- Lid over an opening in a vehicle's load deck. Stores stand on it, and one person should be able to lift it off.
- Datum: the lid's middle, on the deck's top face.
- Deck opening: 844 along x, 924 along y. A second, equal lid has its middle 904 away along x.
- Frame below, with M5 threads: at y ±472, x 0, ±144, ±288, ±432; at x ±432, y ±105, ±315.
- Foam seal on the frame, inside the deck opening: 4.5 free, 3 when the lid lies on the deck.
- Three square tubes, 40 x 40 x 3 and 880 long, run along y under the lid at x 0 and ±260, welded on.
- Two cargo tracks on top: M6 at y ±185, x ±127, ±381.
- Load 5.9 kN, spread. Rain, boots, hosing.
- 40 a year.

Lifting by hand decides the material: at 900 x 980 x 4, the sheet weighs 9.5 kg in aluminium and would weigh about 28 in steel. It is 5052-H32, laser cut and flat, since the tubes below give the stiffness.

Between two tubes the sheet spans 220 mm. With 5.9 kN spread over the opening, about 8 kPa, a strip sees 0.008 x 220² / 8 = 48 N mm per mm, or 18 MPa at 4 mm. The tubes end 22 mm short of the opening's edge, where the sheet alone passes their load on; that is to be tested.

The length leaves a 4 mm gap to the next lid. The rim rests 28 mm deep on the deck, so the deck sets the seal's squeeze.

The 22 edge screws are countersunk, so no screw head stands up where stores slide; an 11.2 mm sink goes 2.85 mm deep and leaves metal under it. Eight plain 6.6 mm holes take the tracks' screws. The outline has 10 mm corners and a 0.5 mm chamfer on both faces, cut on the router.

The part in build123d (millimetres):

```python
"""Hatch."""

from build123d import *

EDGE_BREAK = 0.5  # chamfer on the cut edges that a hand meets, where a plate is too large to tumble
HATCH_L, HATCH_W, HATCH_T = 900, 980, 4
HATCH_INSET = 18  # of the screws
HATCH_SCREWS = [(k * (HATCH_L / 2 - HATCH_INSET) / 3, s * (HATCH_W / 2 - HATCH_INSET)) for k in range(-3, 4) for s in (-1, 1)]
HATCH_SCREWS += [(s * (HATCH_L / 2 - HATCH_INSET), y) for s in (-1, 1) for y in (-315, -105, 105, 315)]
TRACK_PITCH = 25.4
KIT_TRACK = (0, 185, 33, range(-15, 16, 10))


def both_sides(half):
    """Points of one side, followed by their mirror images."""
    return half + [(p[0], -p[1], *p[2:]) for p in reversed(half)]


def plate(length, width, t, corner, holes=(), hole=6.6, window=None):
    """A flat plate with round corners, screw holes and perhaps a window."""
    with BuildPart() as flat:
        with BuildSketch():
            RectangleRounded(length, width, corner)
            if window:
                RectangleRounded(*window, mode=Mode.SUBTRACT)
            if holes:
                with Locations(*holes):
                    Circle(hole / 2, mode=Mode.SUBTRACT)
        extrude(amount=t)
    return flat.part


def rims(flat):
    """The outline of a flat plate, on both faces."""
    faces = flat.faces().sort_by(Axis.Z)
    return faces[0].outer_wire().edges() + faces[-1].outer_wire().edges()


def track_holes(track):
    return [(track[0] + k * TRACK_PITCH, track[1]) for k in track[3]]


def hatch_blank():
    with BuildPart() as hatch:
        add(plate(HATCH_L, HATCH_W, HATCH_T, 10, both_sides(track_holes(KIT_TRACK))))
        with Locations(*[(x, y, HATCH_T) for x, y in HATCH_SCREWS]):
            CounterSinkHole(5.5 / 2, 11.2 / 2, counter_sink_angle=90)
    return hatch.part


blank = hatch_blank()
handled = rims

with BuildPart() as piece:
    add(blank)
    chamfer(handled(piece.part), EDGE_BREAK)

result = piece.part
```
